- Carries a mitre gear at one end and a splined hub at the other, in a robot's wrist.
- Zero is the point where the gear pair's axes meet. In two of the places a 12 mm shaft runs right through that point, at a right angle.
- Gear: 10 mm bore from about 10 to 26 mm, with a 3 mm cross hole at 21.5 mm.
- Ball bearings 10 × 22 × 6 at 26 to 32 and 46 to 52 mm, pressed on.
- Lip seal for a 10 mm shaft between 33 and 40 mm. The shaft is pushed through it gear end first, with tape over the cross hole so that its rim can't cut the lip.
- Hub: spline of module 0.5 with 18 teeth, ending at 66.8 mm. In most places a disc is screwed against the shaft's end there, with M4.
- 0.8 Nm peak, up to 5,500 rpm, half in oil.
- Four in each robot, 1,600 a year.

The torque is small: 0.8 Nm on the thinnest section, 7.7 mm, gives 9 MPa. Bearings, seal and gear bore set the diameter, so the shaft is 10 mm nearly all along.

The seal decides the material. A lip at 5,500 rpm wears a groove in soft steel, so the shaft is 42CrMo4, hardened under the seal and ground. The gear end has a 25° cone that opens the lip as the shaft goes in.

Only the two bearing seats are ground 0.01 mm larger, for a press fit. Elsewhere a bearing slides on its way to its seat.

The spline is hobbed from 57 mm to the end. Behind it a 5 mm wide groove, down to 7.7 mm, lets the hob run out before the bearing. The gear is held by a cross pin through a reamed 3 mm hole, which takes the torque without a key. An M4 thread in the spline end holds the disc. The shaft starts 10 mm from the crossing point, 4 mm clear of the shaft that runs through there.

The part in CadQuery (millimetres):

```python
"""Gear shaft."""

import math
import cadquery as cq

SEAL_LEAD, SEAL_SLOPE = 0.75, 25  # the cone that opens a seal's lip: off the radius of the shaft, and its angle, ISO 6194
PRESS = 0.01
PITCH = {3: 0.5, 4: 0.7, 5: 0.8, 6: 1, 8: 1.25, 10: 1.5, 12: 1.75, 16: 2, 20: 2.5}


def polar(r, angle):
    return (r * math.cos(math.radians(angle)), r * math.sin(math.radians(angle)))


def tap_drill(d):
    return round(d - PITCH[d] + 0.01, 1)


SHAFT_BEARING = (10, 22, 6)
CARTRIDGE_Z = (26, 36, 52)
GEAR_PIN = (3, 16)
SPLINE_M = 0.5
SPLINE_PLAY = 0.02
SPLINE_FLANK = ((-1.25, 0.35), (1, 0.11))  # height in modules, and half a tooth in pitches; straight flanks for involutes
SHAFT_D, SHAFT_Z = 10, (10, 66.8)
MITRE_PIN = 21.5
SPLINE_Z = (CARTRIDGE_Z[2] + 5, SHAFT_Z[1])
CARTRIDGE_SEATS = (CARTRIDGE_Z[0], CARTRIDGE_Z[2] - SHAFT_BEARING[2])
RELIEF_D, RELIEF_WIDE = SHAFT_D - 4.6 * SPLINE_M, 5  # the groove behind the spline, in which the hob runs out
END_SCREW, END_SCREW_DEPTH = 4, 8


def teeth_outline(module, teeth, flank, play=0):
    sides = [*[(height, -half) for height, half in flank], *flank[::-1]]
    return [polar(module * (teeth / 2 + height) + play, 360 * (k + half) / teeth) for k in range(teeth) for height, half in sides]


def turned(profile):
    """Revolves (radius, height) points about z."""
    return cq.Workplane("XZ").polyline(profile).close().revolve(360, (0, 0), (0, 1))


r, relief_r = SHAFT_D / 2, RELIEF_D / 2
start, end = SHAFT_Z
shaft = turned([
    (0, start),
    (r - SEAL_LEAD, start),
    (r, start + SEAL_LEAD / math.tan(math.radians(SEAL_SLOPE))),
    (r, SPLINE_Z[0] - RELIEF_WIDE),
    (relief_r, SPLINE_Z[0] - RELIEF_WIDE),
    (relief_r, SPLINE_Z[0]),
    (r, SPLINE_Z[0]),
    (r, end),
    (0, end),
])

# spline
spline_teeth = round(SHAFT_D / SPLINE_M) - 2
gaps = (
    cq.Workplane("XY", origin=(0, 0, SPLINE_Z[0]))
    .circle(SHAFT_D)
    .polyline(teeth_outline(SPLINE_M, spline_teeth, SPLINE_FLANK, SPLINE_PLAY))
    .close()
    .extrude(SPLINE_Z[1] - SPLINE_Z[0])
)
shaft = shaft.cut(gaps)

# cross pin
shaft = shaft.cut(
    cq.Workplane("YZ", origin=(0, 0, MITRE_PIN)).circle(GEAR_PIN[0] / 2).extrude(SHAFT_D, both=True)
)

# bearing seats
for z in CARTRIDGE_SEATS:
    shaft = shaft.union(
        cq.Workplane("XY", origin=(0, 0, z)).circle((SHAFT_D + PRESS) / 2).extrude(SHAFT_BEARING[2])
    )

# end screw
core = tap_drill(END_SCREW) / 2
thread_end = end - END_SCREW_DEPTH
deep = thread_end - 2 * PITCH[END_SCREW]
shaft = shaft.cut(turned([
    (0, end + 0.3),
    (END_SCREW / 2, end + 0.3),
    (END_SCREW / 2, thread_end),
    (core, thread_end),
    (core, deep),
    (0, deep - core * math.tan(math.radians(31))),
]))

result = shaft
```
